Standing die of a hand bender for 16 mm tube. Datum: pivot axis and tube plane (z = 0). Straight tube arrives along +x at the die's +y side and is bent clockwise.

- Bend: 180° after 3 to 5° of springback, centre-line radius 4 to 5.5 diameters.
- Post: 29.92 mm, through the middle. The base supports the die at z = −21, on a round boss up to 70 mm across, and the arm rests on the die at z = +21.
- Roller: its groove takes 4.5 mm of the tube's depth.
- Base's stop: vertical face at x = −1, y = −40 to −63, z = −32 to −15. The die bears on it towards −x.
- Tube eye: flat plate against x = −5, on a bolt along x at y = 46, z = 0. The bolt has a 14.95 mm shoulder, sunk 15 mm, then 17 mm of M10. It pulls towards +y with 7.6 kN, 7 mm outside that face.
- Loads: 370 N m and 7.5 kN from the roller.
- 3,000 a year, in oily workshops.

Hub, web, rim, eye boss and toe make a shape for casting, so I use ductile iron parted through the middle of the groove. The groove, the hub's faces and the contact faces are then machined, and the rest is painted.

A root radius of 68.5 mm puts the tube's centre line at 76.5 mm, or 4.8 diameters. The groove is 17 mm wide and 11 mm deep. With the roller's 4.5 mm it leaves a gap of 0.5 mm between the rims when the roller is closed right up. A half disc of constant radius would end at 180° and lose the springback, so the last 27° curl in at R56. The tube's end then bends at 64 mm, or 4 diameters, the least that is asked. A curl of R40 over the last 12° would give about 8° of overbend, but it would bend the tube's end at 48 mm, or 3 diameters, and miss the bend radius by 16 mm. At R56 the curl's centre lies 5.7 mm inside the die's straight face, and 5.7/56 is the sine of 5.8°. That is the overbend, and it covers the 5° of springback.

The toe hangs from a thick pad under the 9 mm web and reaches 30 mm below the tube plane. Its milled face meets the stop about 50 mm out, where 370 N m becomes 7.3 kN.

The 26 mm eye boss is bored 15 mm for 15 mm of depth, so the bolt's shoulder carries the side pull and the M10 thread only clamps.

CAD program (OpenSCAD, mm):

```openscad
// Die.

$fn = 96;
FINE = 180;  // facets of the large radii
eps = 0.01;

TUBE_D = 16;
TUBE_Z = 61;
DRAFT = 2;
CAST_FILLET = 3;
CAST_EDGE = 1.5;
STOCK = 2;  // on cast faces that are machined
CHAMFER = 0.8;
BOSS_H = 40;
STOP_X = -1;
POST_DIE_D = 30;
DIE_R = 79.5;
RIM_H = 28;
RIM_R = 67;
WEB_R = 56;
WEB_H = 9;
GROOVE_ROOT = 68.5;
GROOVE_W = TUBE_D + 1;
// the groove's end curls in, so that the tube is overbent for springback without a kink
FLARE_R = 56;
FLARE_ANGLE = 27;
HUB_D = 58;
HUB_HALF = TUBE_Z - BOSS_H;
HUB_STEP_D = 52;
HUB_STEP_Z = 12;
WEB_HOLE_D = 17;
WEB_HOLE_R = 45;
WEB_HOLE_ANGLE = 28;
PAD_W = 22;
PAD_L = 58;
PAD_H = 20.5;
// reaches down beside the base's boss and bears on the stop block
TOE_START = 40;
TOE_END = 61;
TOE_H = 30;
// boss for the eye bolt
LUG_D = 26;
LUG_Y = 46;
LUG_OUT = 5;
LUG_IN = 36;
// the bolt's shoulder is sunk here and carries the tube's pull
LUG_SEAT_D = 15;
LUG_SEAT_L = 15;
// M10
LUG_THREAD = 10;
LUG_THREAD_L = 35;
LUG_DRILL = 8.5;
LUG_DRILL_L = 38;

rim = DIE_R + run(GROOVE_W / 2);
hub = HUB_D / 2;
step = HUB_STEP_D / 2 + STOCK;
end = HUB_HALF + STOCK;
web = WEB_H / 2;

// How far a sloping wall moves over a height.
function run(height, angle = DRAFT) = height * tan(angle);

function unit(v) = v / norm(v);

// Arc of radius r that rounds the corner p between its neighbours a and b.
function fillet(a, p, b, r) =
    let (
        u = unit(a - p),
        v = unit(b - p),
        h = acos(u * v) / 2,
        m = unit(u + v),
        w = unit(u - v),
        c = p + m * r / sin(h),
        n = ceil((180 - 2 * h) * $fn / 360)
    )
    [for (i = [0:n]) let (t = (90 - h) * (1 - 2 * i / n)) c + r * (w * sin(t) - m * cos(t))];

module pad() {
    foot = [PAD_W - run(PAD_H - web), -PAD_H];
    root = [PAD_W, -web];
    difference() {
        rotate([90, 0, 0])
            linear_extrude(RIM_R + CAST_FILLET)
                polygon([
                    [0, 0],
                    [0, -PAD_H],
                    each fillet([0, -PAD_H], foot, root, CAST_FILLET),
                    each fillet(foot, root, [1.2 * PAD_W, -web], CAST_FILLET),
                    [1.2 * PAD_W, -web],
                    [1.2 * PAD_W, 0]
                ]);
        // sloping end
        translate([-1, 0, 0])
            rotate([90, 0, 90])
                linear_extrude(2 * PAD_W)
                    polygon([
                        [-PAD_L + 1.6, -PAD_H - 1],
                        [-PAD_L - 1.6 * PAD_H, 0],
                        [-PAD_L - 1.6 * PAD_H, -PAD_H - 1]
                    ]);
    }
}

module toe() {
    toe_w = PAD_W - STOP_X + STOCK + run(TOE_H);
    r = CAST_FILLET;
    hull()
        for (x = [PAD_W - toe_w + r, PAD_W - r], y = [-TOE_END + r, -TOE_START - r])
            translate([x, y, 0])
                rotate_extrude()
                    polygon([
                        [0, -TOE_H],
                        each fillet([0, -TOE_H], [r - run(TOE_H), -TOE_H], [r, 0], CAST_EDGE),
                        [r, 0],
                        [r - run(web), web],
                        [0, web]
                    ]);
}

module lug() {
    length = STOCK + LUG_OUT + LUG_IN;
    translate([-LUG_OUT - STOCK, LUG_Y, 0])
        rotate([0, 90, 0])
            rotate_extrude()
                polygon([
                    [0, 0],
                    [LUG_D / 2, 0],
                    each fillet([LUG_D / 2, 0], [LUG_D / 2, length], [0, length], CAST_FILLET),
                    [0, length]
                ]);
}

module web_and_rim() {
    rim_edge = [rim - run(RIM_H / 2), RIM_H / 2];
    rim_top = [RIM_R, RIM_H / 2];
    web_out = [WEB_R, web];
    web_in = [hub - 0.5, web];
    hub_top = [hub - 0.5, HUB_STEP_Z - 3];
    rotate_extrude($fn = FINE)
        for (side = [0, 1])
            mirror([0, side])
                polygon([
                    [0, 0],
                    [rim, 0],
                    rim_edge,
                    each fillet(rim_edge, rim_top, web_out, CAST_FILLET),
                    each fillet(rim_top, web_out, web_in, CAST_FILLET),
                    each fillet(web_out, web_in, hub_top, CAST_FILLET),
                    hub_top,
                    [0, HUB_STEP_Z - 3]
                ]);
}

// Parted through the middle of the groove.
module die_casting() {
    intersection() {
        union() {
            web_and_rim();
            pad();
        }
        // the straight face
        rotate([90, 0, 0])
            linear_extrude(4 * DIE_R, center = true)
                polygon([
                    [0, 0],
                    [run(HUB_HALF), HUB_HALF],
                    [2 * DIE_R, HUB_HALF],
                    [2 * DIE_R, -HUB_HALF],
                    [run(HUB_HALF), -HUB_HALF]
                ]);
    }

    // hub
    rotate_extrude($fn = FINE)
        polygon([
            [0, -end],
            [hub - run(end), -end],
            [hub, 0],
            [hub - run(HUB_STEP_Z - 2), HUB_STEP_Z - 2],
            [step - run(end - HUB_STEP_Z), end],
            [0, end]
        ]);

    lug();
    toe();
}

module groove() {
    half = GROOVE_W / 2;
    centre = GROOVE_ROOT + half;
    polygon([
        for (i = [0:48]) let (a = 90 + i * 180 / 48) [centre + half * cos(a), half * sin(a)],
        [DIE_R - CHAMFER, -half],
        [DIE_R + 2, -half - CHAMFER - 2],
        [DIE_R + 2, half + CHAMFER + 2],
        [DIE_R - CHAMFER, half]
    ]);
}

module bend() {
    rotate_extrude(angle = 180, $fn = FINE)
        groove();
}

module flare() {
    translate([GROOVE_ROOT - FLARE_R, 0, 0])
        rotate_extrude(angle = -2 * FLARE_ANGLE, $fn = FINE)
            translate([FLARE_R - GROOVE_ROOT, 0])
                groove();
}

module lug_bore(diameter, depth) {
    translate([-LUG_OUT - eps, LUG_Y, 0])
        rotate([0, 90, 0])
            cylinder(h = depth + eps, d = diameter);
}

difference() {
    die_casting();

    // the hub's ends
    for (side = [0, 1])
        mirror([0, 0, side])
            translate([0, 0, HUB_HALF])
                cylinder(h = HUB_HALF, d = HUB_D, $fn = FINE);

    // the step on the hub
    translate([0, 0, HUB_STEP_Z])
        linear_extrude(HUB_HALF)
            difference() {
                circle(d = HUB_D, $fn = FINE);
                circle(d = HUB_STEP_D, $fn = FINE);
            }

    // the bend runs 1 degree into the flare
    rotate(FLARE_ANGLE - 90 - 1)
        bend();
    rotate(FLARE_ANGLE - 90)
        flare();

    cylinder(h = 4 * HUB_HALF, d = POST_DIE_D, center = true);

    for (angle = [-WEB_HOLE_ANGLE, WEB_HOLE_ANGLE])
        rotate(angle)
            translate([WEB_HOLE_R, 0, 0]) {
                cylinder(h = 2 * WEB_H, d = WEB_HOLE_D, center = true);
                translate([0, 0, web - CHAMFER])
                    cylinder(
                        h = CHAMFER + eps,
                        d1 = WEB_HOLE_D,
                        d2 = WEB_HOLE_D + 2 * (CHAMFER + eps)
                    );
            }

    // the toe's face
    translate([STOP_X - STOCK, -(TOE_START + TOE_END) / 2, 0])
        cube([2 * STOCK, TOE_END - TOE_START + 2, 3 * TOE_H], center = true);

    // the lug's face, seat and thread
    translate([-2 * LUG_OUT, LUG_Y, 0])
        rotate([0, 90, 0])
            cylinder(h = LUG_OUT, d = LUG_D + 2);
    lug_bore(LUG_SEAT_D, LUG_SEAT_L);
    lug_bore(LUG_THREAD, LUG_THREAD_L);
    lug_bore(LUG_DRILL, LUG_DRILL_L);
}
```
